Users bolt their tools to this end piece of a robot arm, which passes every force on to a sensor behind it. Its outer face (z = 0) must follow ISO 9409-1-50-4-M6: 63 mm outside, a recess of 31.5 mm, four M6 threads and a 6 mm dowel hole on a 50 mm circle. At z = 13.6 mm it meets the sensor's round boss, 32 mm across and 2 mm high, with four M4 threads on a 20 mm circle at 0° to the dowel hole and a slot for a 4 mm dowel 12 mm out at 45°. A fixed housing with a 64 mm bore surrounds it from z = 6.1 mm inward and must not touch it, yet splashes must stay out; the wrist can apply 28 N m, and 4,000 are needed a year.

Tools will be changed often, so the threads need a strong alloy: 7075-T6, turned from bar, then drilled, reamed and tapped.

The sensor's boss enters a recess 1.5 mm deep, which centres the flange. A dowel pressed in here slides in the sensor's slot and only sets the angle. The sensor screws go in from the tool side. Their heads lie in wells 4.4 mm deep, below the 6.2 mm deep recess, clear of any tool's spigot, with 3 mm of metal under them. At 28 N m the worst screw sees 28,000 × 10 / 200 = 1.4 kN.

The outside is 63 mm, so 0.5 mm of air surrounds it in the housing. An O-ring of 2 mm cord, squeezed 14% in a groove 2.65 mm wide, closes that gap softly and takes only a small share of the force.

The M6 threads are blind, so no water gets through them. The four holes for the sensor screws do run through, so threadlocker goes under those screws' heads as well as on their threads, and seals them. The M6 threads are 8 mm deep, and their drilled holes run on inside the O-ring groove with 2.8 mm of metal between.

CAD program (OpenSCAD, mm):

```openscad
// Tool flange. Its outer face lies at z = -54.6; z rises toward the sensor, and the 6 mm dowel hole is on +x.

$fn = 96;
eps = 0.01;

FLANGE_DROP = 99.6;  // axis 5 to the flange face
GAP = 0.5;  // between a housing's mouth and the rim that it turns against
DOWEL_PRESS = 0.02;
LEAD_IN = 0.5;
REAMER_ROOM = 1;  // drilled under a blind reamed hole
PITCH = 1;  // M6
CLEARANCE = 4.5;  // M4
SMALL_CENTRE = 45;
TOOL_FACE = SMALL_CENTRE - FLANGE_DROP;
TOOL_END = -48.5;
SENSOR_AT = -41;
SENSOR_LOWER_CIRCLE = 20;
SENSOR_WELL = [8, 4.4];  // round the heads of its screws in the flange
SENSOR_BOSS = 32;
SENSOR_PILOT = 1.5;
SENSOR_DOWEL = 4;
SENSOR_DOWEL_DEPTH = 4;
SENSOR_DOWEL_AT = [12, 45];  // radius, angle
FLANGE_CORD = 2;
FLANGE_GROOVE = 2.65;
O_RING_SQUEEZE = 0.14;

// ISO 9409-1-50-4-M6
ISO_D = 63;
ISO_RECESS = 31.5;
ISO_DEPTH = 6.2;
ISO_CIRCLE = 50;
ISO_SCREW = 6;
ISO_DOWEL = 6;
ISO_THREAD = 8;  // blind, so that the flange stays tight
ISO_DOWEL_DEPTH = 6.2;
CORNERS = [45, 135, 225, 315];
QUARTERS = [0, 90, 180, 270];
EDGE = 0.3;  // chamfers on the sensor's side


function polar(radius, angle, z = 0) = [radius * cos(angle), radius * sin(angle), z];


// A blind thread from z = 0 down, with three pitches of drilled hole and the drill's point under it.
module tapped_hole(thread, depth) {
    core = thread - PITCH;
    floor_z = -depth - 3 * PITCH;
    rotate_extrude()
        polygon([
            [0, 1], [thread / 2, 1], [thread / 2, -depth], [core / 2, -depth],
            [core / 2, floor_z], [0, floor_z - 0.3 * core]
        ]);
}


// A blind hole from z = 0 down, with the drill's point under it.
module reamed_hole(diameter, depth) {
    rotate_extrude()
        polygon([
            [0, 1], [diameter / 2, 1], [diameter / 2, -depth], [0, -depth - 0.3 * diameter]
        ]);
}


// A screw's hole from z = 0 up, with the well for its head at the bottom.
module screw_hole(length) {
    translate([0, 0, -eps]) {
        cylinder(d = CLEARANCE, h = length + 2 * eps);
        cylinder(d = SENSOR_WELL[0], h = SENSOR_WELL[1] + eps);
    }
}


module tool_flange_section() {
    back = SENSOR_AT + SENSOR_PILOT;
    polygon([
        [0, SENSOR_AT],
        [SENSOR_BOSS / 2, SENSOR_AT],
        [SENSOR_BOSS / 2, back - EDGE],
        [SENSOR_BOSS / 2 + EDGE, back],
        [ISO_D / 2 - EDGE, back],
        [ISO_D / 2, back - EDGE],
        [ISO_D / 2, TOOL_FACE + LEAD_IN],
        [ISO_D / 2 - LEAD_IN, TOOL_FACE],
        [ISO_RECESS / 2 + LEAD_IN, TOOL_FACE],
        [ISO_RECESS / 2, TOOL_FACE + LEAD_IN],
        [ISO_RECESS / 2, TOOL_FACE + ISO_DEPTH],
        [0, TOOL_FACE + ISO_DEPTH]
    ]);
}


module flange_groove() {
    root = ISO_D + 1 - 2 * FLANGE_CORD * (1 - O_RING_SQUEEZE);
    middle = (SENSOR_AT + TOOL_END) / 2;
    rotate_extrude()
        translate([root / 2, middle - FLANGE_GROOVE / 2])
            square([(ISO_D + 1 - root) / 2, FLANGE_GROOVE]);
}


difference() {
    rotate_extrude() tool_flange_section();

    flange_groove();

    for (angle = CORNERS)
        translate(polar(ISO_CIRCLE / 2, angle, TOOL_FACE))
            rotate([180, 0, 0])
                tapped_hole(ISO_SCREW, ISO_THREAD);

    translate(polar(ISO_CIRCLE / 2, 0, TOOL_FACE - eps)) {
        cylinder(d = ISO_DOWEL, h = ISO_DOWEL_DEPTH + eps);
        cylinder(r = ISO_DOWEL / 2 - 0.1, h = ISO_DOWEL_DEPTH + REAMER_ROOM + eps);
    }

    for (angle = QUARTERS)
        translate(polar(SENSOR_LOWER_CIRCLE / 2, angle, TOOL_FACE + ISO_DEPTH))
            screw_hole(SENSOR_AT - TOOL_FACE - ISO_DEPTH);

    translate(polar(SENSOR_DOWEL_AT[0], SENSOR_DOWEL_AT[1], SENSOR_AT))
        reamed_hole(SENSOR_DOWEL - DOWEL_PRESS, SENSOR_DOWEL_DEPTH + GAP);
}
```
